Two 20.5 kg lead batteries stand side by side in a vehicle, under one steel clamp. We need something between clamp and lids that stops them rattling and doesn't mark the plastic.

Datum: the middle of the clamp's underside, x across, y along.
- The underside is flat over 70 by 352 mm.
- Two 12 mm posts stand at x = 0, y = ±100.
- Each lid begins 6.6 mm from the middle, is 350 mm long and lies 4 mm below the clamp.
- The lids are broken by handle wells beyond x = ±39.6, and by terminal wells beyond x = ±24.6 where y is over 125.

Allow 200 N upwards from each battery on a jolt. Expect damp, traces of acid and -20 to +45 °C. One serves each battery: 50 a year.

The gap is 4 mm and varies with the batteries, so the piece has to be springy. I use closed-cell EPDM foam, which takes up no water. At 6 mm free thickness it is squeezed by a third.

The posts reach 6 mm from the middle and the clamp ends at 35. A strip 26 mm wide, set from 8 to 34, fits between them and stays off the handle wells. At the terminal end only the inner 16.6 mm bears, which I accept. The length of 330 mm stays clear of the clamp's bends.

A 200 N jolt over the 8,200 mm² that bears is about 24 kPa; the foam's firmness should be tested against that. The outline is a plain rectangle with 4 mm corners, cut from sheet by laser without a tool, and it is glued to the clamp so that it comes off with it.

The part in CadQuery (millimetres):

```python
"""Battery pad. The origin is the middle of its own underside, z up; from the clamp's datum that is x = ±21, y = 0 and, before the foam is squeezed, z = -6."""

import cadquery as cq

BATTERY_PAD = (26, 330, 6)


def flat(length, width, t, corner=6):
    """A plate with rounded corners."""
    return (
        cq.Workplane("XY")
        .box(length, width, t, centered=(True, True, False))
        .edges("|Z")
        .fillet(corner)
    )


result = flat(*BATTERY_PAD, corner=4)
```
